- Houses the turning shaft of a universal joint at the foot of a platform leg.
- Datum: the mounting face for height, the front face for depth, the shaft's axis for width.
- The shaft's axis lies 40 mm up. It swings ±38°, on two tapered roller bearings set against each other by a nut at the rear.
- Front bearing cup: 42 mm outside, from 8 to 20 mm deep. Rear cup: 35 mm outside, from 43 to 53 mm deep.
- Lip seals of 42 mm (front) and 35 mm (rear) close the ends; the space between needs grease in service.
- The pad below has M8 threads at ±38 mm, 14 and 58 mm deep, and two 6 mm dowels standing 7 mm proud at ±38 mm, 29 mm deep.
- An identical joint stands 145 mm to one side.
- Load: up to 7.5 kN in any direction square to the pin, 40 mm ahead of the front face.
- 180 a year, indoors, wet at times.

I mill this from C45 bar as an inverted T: a 57 mm body on a 94 × 12 mm sole, 68 mm deep. Both bearing seats are bored from the front in one setting, so they share an axis. The front cup stops on the step between the bores at 20 mm. The rear cup comes in from behind and stops on a circlip, because a solid shoulder there would block the boring bar.

One dowel hole is round and places the block. The other is a slot with 0.5 mm of float each way, so it only sets the angle. Tilting the block about its rear edge, the overhung load pulls a front screw with about 7.5 kN × 115 / 112 = 7.7 kN, which an M8 holds. The heads sink into 14 mm counterbores.

A 6 mm hole in the top takes a flush grease nipple between the seals. The thin spot is the crown over the front seat, 2 mm, to be proved under load.

The part in build123d (millimetres):

```python
"""Lower block."""

from build123d import *

PITCH = {3: 0.5, 4: 0.7, 5: 0.8, 6: 1, 8: 1.25, 10: 1.5, 16: 2}
CLEAR = {3: 3.4, 4: 4.5, 5: 5.5, 6: 6.6, 8: 9, 16: 17.5}
COUNTERBORE = {5: 9.5, 6: 10.5, 8: 14}
RUN_OUT = 3  # pitches drilled past a blind thread
EDGE = 0.5  # lead-in chamfer
CUP_FIT = 0.03
REAMED_FIT = 0.02  # interference of the grease nipple
NIPPLE_D = 6
BLOCK_W, BLOCK_L, BLOCK_H, BLOCK_CHAMFER = 57, 68, 63, 10
SOLE_W, SOLE_H, AXIS_H = 94, 12, 40
BLOCK_BOLTS = [(x, y) for x in (-38, 38) for y in (14, 58)]
BLOCK_DOWELS = [(x, 29) for x in (-38, 38)]
DOWEL_HOLE, DOWEL_FLOAT = 6.02, 0.5  # the first dowel places a block; the second only clocks it, in a slot that takes this error of pitch each way
BLOCK_BOLT = 8
BLOCK_SINK = 8
DOWEL = 6
COVER_HOLES = [(x, AXIS_H + z) for x in (-16, 16) for z in (-16, 16)]
COVER_THREAD, COVER_DEPTH = 3, 6
FRONT_BEARING, REAR_BEARING = (20, 42, 15, 12), (15, 35, 11.75, 10)  # ISO 355 32004 X and 30202: bore, outside, width, cup's width
FRONT_AT = 5
REAR_AT = 43
BLOCK_NIPPLE_AT = 30
CLIP_GROOVE = 37
CLIP_W = 1.6
BELOW = (Align.CENTER, Align.CENTER, Align.MAX)
UP = Vector(0, 0, 1)


def pitch_drill(d, pitch=None):
    return round(d - (pitch or PITCH[d]), 1)


def drilled(d, depth):
    """A hole down from each location."""
    Cylinder(d / 2, depth, align=BELOW, mode=Mode.SUBTRACT)


def tapped(d, depth):
    """A blind thread down from each location, in a hole drilled deeper."""
    drilled(d, depth)
    drilled(pitch_drill(d), depth + RUN_OUT * PITCH[d])


def led_in(d):
    """A lead-in chamfer at the mouth of a bore at each location."""
    Cone(d / 2 - EDGE, d / 2 + EDGE, 2 * EDGE, align=BELOW, mode=Mode.SUBTRACT)


def outline(points, plane=Plane.XY):
    with BuildSketch(plane) as sketch:
        Polygon(*points, align=None)
    return sketch.sketch


def facing(z, way=1):
    """The plane at that height, looking up or down, with the piece's own x."""
    return Plane((0, 0, z), (1, 0, 0), (0, 0, way))


FRONT_END = FRONT_AT + FRONT_BEARING[2]
DOWEL_MOUTHS = [BLOCK_DOWELS[0], *[(BLOCK_DOWELS[1][0] + s * DOWEL_FLOAT, BLOCK_DOWELS[1][1]) for s in (-1, 1)]]
hung = False

half = [(SOLE_W / 2, 0), (SOLE_W / 2, SOLE_H), (BLOCK_W / 2, SOLE_H), (BLOCK_W / 2, BLOCK_H - BLOCK_CHAMFER), (BLOCK_W / 2 - BLOCK_CHAMFER, BLOCK_H)]
front, rear = Plane((0, 0, AXIS_H), (1, 0, 0), (0, -1, 0)), Plane((0, BLOCK_L, AXIS_H), (1, 0, 0), (0, 1, 0))
with BuildPart() as block:
    extrude(outline(half + [(-x, z) for x, z in half[::-1]], Plane.XZ), -BLOCK_L)
    with Locations(front):
        drilled(FRONT_BEARING[1] - CUP_FIT, FRONT_END)
        drilled(REAR_BEARING[1] - CUP_FIT, BLOCK_L)
        led_in(FRONT_BEARING[1])
    with Locations(front.offset(CLIP_W - REAR_AT)):
        drilled(CLIP_GROOVE, CLIP_W)
    with Locations(rear):
        led_in(REAR_BEARING[1])
        with Locations(*[(x, z - AXIS_H) for x, z in COVER_HOLES]):
            tapped(COVER_THREAD, COVER_DEPTH)
    with Locations((0, BLOCK_NIPPLE_AT, BLOCK_H)):
        drilled(NIPPLE_D - REAMED_FIT, BLOCK_H - AXIS_H)
    with BuildSketch():
        with Locations(BLOCK_DOWELS[0]):
            Circle(DOWEL_HOLE / 2)
        with Locations(BLOCK_DOWELS[1]):
            SlotCenterToCenter(2 * DOWEL_FLOAT, DOWEL_HOLE)
    extrude(amount=SOLE_H, mode=Mode.SUBTRACT)
    for x, y in DOWEL_MOUTHS:
        with Locations(Plane((x, y, 0), z_dir=-UP)):
            led_in(DOWEL)
    with Locations(facing(SOLE_H)), Locations(*BLOCK_BOLTS):
        if hung:
            drilled(BLOCK_BOLT, SOLE_H)
        else:
            drilled(CLEAR[BLOCK_BOLT], SOLE_H)
            drilled(COUNTERBORE[BLOCK_BOLT], BLOCK_SINK)

result = block.part
```
